Inside a wafer robot's column, a carriage lifts the arm. This is its floor, which joins the arm's tube, the shoulder motor and the lift nut to an upright back plate. Datum: column axis, y to the back, z = 0 where the tube stands.

- Back plate: front face at y 54, x ±92, z -18 to 125.
- Tube: 100 across. The 78 mm bearing in its lower end must not drop out. A lock nut 70 across turns below it, z -8 to 0.
- Lift nut: axis (-78, 0), body 28, flange 48 on z 0, four M5 screws on a 38 circle. It pushes up with 2,000 N at most.
- Motor: axis (0, -85.1), 52 square, on z 0, shaft down, pilot 24, four M4 threads on a 60 circle. It shifts 1.5 either way along y for its belt.
- A belt wheel 98 across turns on the axis below z -17.
- Room: x ±108, y from -118, front corners radius 30. A 5 mm cable rises at (75, -85).
- 40 a year.

Everything here hangs on one level plate, so I mill it from 15 mm 6061-T6 on both sides and anodise it. The belt wheel then turns 2 below it.

- The middle hole is 74: the 70 lock nut turns in it with 2 to spare all round, and its rim holds up the 78 bearing.
- Four M5 screws go up into the tube. They lie over the belt wheel, so their heads are sunk 6.
- The lift nut's body passes through a 28.2 hole, and its flange is screwed down from above.
- The motor's pilot and screws have slots of ±1.5 along the belt.
- The front corners are cut off. The right one gives way to the cable.

Four M6 screws through the back plate enter the rear edge. The nut's push tips the plate about that edge, where the screws have a lever of 7.5: 2,000 x 54/7.5/4 = 3,600 N on average. An M6 is tightened to about 9,000 N.

The model, in CadQuery:

```python
"""Carriage plate. Here z counts from the floor, with the lift at its lowest: the tube stands at z 380, which is the brief's z = 0."""

from math import asin, cos, pi, sqrt
import cadquery as cq

PITCH = {5: 0.8, 6: 1}
CLEARANCE_D = {4: 4.5, 5: 5.5}
HEAD_D = {4: 7, 5: 8.5}


def core_d(d):
    return round(d - PITCH[d], 1)


def sink_d(d):
    return HEAD_D[d] + 1


def mid(span):
    return (span[0] + span[1]) / 2


GUIDE_H = 24
BELT_PITCH = 5
TAKE_UP = 1.5  # each belt's motor slides so far either way in slots; its screws stand clear of pulley and belt, and are tightened with the belt taut


def centres(belt):
    """How far apart the pulleys stand when it is taut."""
    pinion, wheel, length = belt
    step, free = (wheel - pinion) * BELT_PITCH / (2 * pi), length - (wheel + pinion) * BELT_PITCH / 2
    apart = free / 2
    for _ in range(5):
        lean = asin(step / apart)
        apart = (free / 2 - lean * step) / cos(lean)
    return round(apart, 2)


SHOULDER_BELT = (24, 60, 390)  # the teeth of its two pulleys, and its stock length
COLUMN_Y = (-118, 110)
SPINE_Y = (90, COLUMN_Y[1])
BALL_SCREW_X = -78
BALL_SCREW_D = 16
BALL_NUT = (BALL_SCREW_D, 28, 32, 48, 10, 38, 5, 4)  # bore, body across and long, flange across and thick, the screws' circle, size and number
CARRIAGE_Z = (365, 380)
CARRIAGE_T = CARRIAGE_Z[1] - CARRIAGE_Z[0]
CARRIAGE_BACK_Y = (SPINE_Y[0] - GUIDE_H - 12, SPINE_Y[0] - GUIDE_H)
CARRIAGE_SCREW_D = 6
CARRIAGE_SCREW_X = (-38, 38, -82, 82)
QUILL_BORE = 72
QUILL_SCREW_D = 5
QUILL_SCREW_CIRCLE = 89
SHOULDER_MOTOR_PILOT = 24
SHOULDER_MOTOR_SCREW_D = 4
SHOULDER_MOTOR_CIRCLE = 60
SHOULDER_MOTOR_GRIP = 10
SHOULDER_MOTOR_Y = -centres(SHOULDER_BELT)


def tap(part, mouths, d, reach):
    """Tapped holes: the thread runs 1.5 pitches past the screw's tip, the core hole 2 pitches further."""
    depth = reach + 1.5 * PITCH[d]
    threads = mouths.circle(d / 2).extrude(depth)
    cores = mouths.circle(core_d(d) / 2).extrude(depth + 2 * PITCH[d])
    return part.cut(threads).cut(cores)


bottom = cq.Workplane("XY", origin=(0, 0, CARRIAGE_Z[0]))

# The plate
p = (
    bottom.polyline([
        (92, CARRIAGE_BACK_Y[0]),
        (-104, CARRIAGE_BACK_Y[0]),
        (-104, -35),
        (-40, COLUMN_Y[0] + 2.5),
        (40, COLUMN_Y[0] + 2.5),
        (92, -35),
    ])
    .close()
    .extrude(CARRIAGE_T)
)
p = p.edges("|Z").filter(lambda e: e.Center().y < 0).fillet(20)
p = p.edges("|Z").edges("<X").edges(">Y").fillet(6)

# The quill's bore
p = p.copyWorkplane(bottom).circle((QUILL_BORE + 2) / 2).cutThruAll()

# The ball nut's seat
flange_t, circle, d, count = BALL_NUT[4:]
p = p.copyWorkplane(bottom).center(BALL_SCREW_X, 0).circle((BALL_NUT[1] + 0.2) / 2).cutThruAll()
nut_mouths = cq.Workplane("YX", origin=(BALL_SCREW_X, 0, CARRIAGE_Z[1])).polarArray(circle / 2, 180 / count, 360, count)
p = tap(p, nut_mouths, d, 20 - flange_t)

# A seat on which the motor slides along its belt
motor = cq.Workplane("XY", origin=(0, SHOULDER_MOTOR_Y, CARRIAGE_Z[0]))
screw_step = SHOULDER_MOTOR_CIRCLE / sqrt(2)
pilot_d = SHOULDER_MOTOR_PILOT + 0.1
slot_d = CLEARANCE_D[SHOULDER_MOTOR_SCREW_D]
head_slot_d = sink_d(SHOULDER_MOTOR_SCREW_D)
p = (
    p.copyWorkplane(motor)
    .slot2D(2 * TAKE_UP + pilot_d, pilot_d, 90)
    .cutThruAll()
    .copyWorkplane(motor)
    .rarray(screw_step, screw_step, 2, 2)
    .slot2D(2 * TAKE_UP + slot_d, slot_d, 90)
    .cutThruAll()
    .copyWorkplane(motor)
    .rarray(screw_step, screw_step, 2, 2)
    .slot2D(2 * TAKE_UP + head_slot_d, head_slot_d, 90)
    .cutBlind(CARRIAGE_T - SHOULDER_MOTOR_GRIP)
)

# The quill's screws, counterbored from below
p = (
    p.copyWorkplane(bottom)
    .polarArray(QUILL_SCREW_CIRCLE / 2, 45, 360, 4)
    .circle(CLEARANCE_D[QUILL_SCREW_D] / 2)
    .cutThruAll()
    .copyWorkplane(bottom)
    .polarArray(QUILL_SCREW_CIRCLE / 2, 45, 360, 4)
    .circle(sink_d(QUILL_SCREW_D) / 2)
    .cutBlind(6)
)

# The carriage's screws, tapped into the back edge
back_mouths = cq.Workplane("XZ", origin=(0, CARRIAGE_BACK_Y[0], mid(CARRIAGE_Z))).pushPoints([(x, 0) for x in CARRIAGE_SCREW_X])
p = tap(p, back_mouths, CARRIAGE_SCREW_D, 20 - 6)

result = p
```
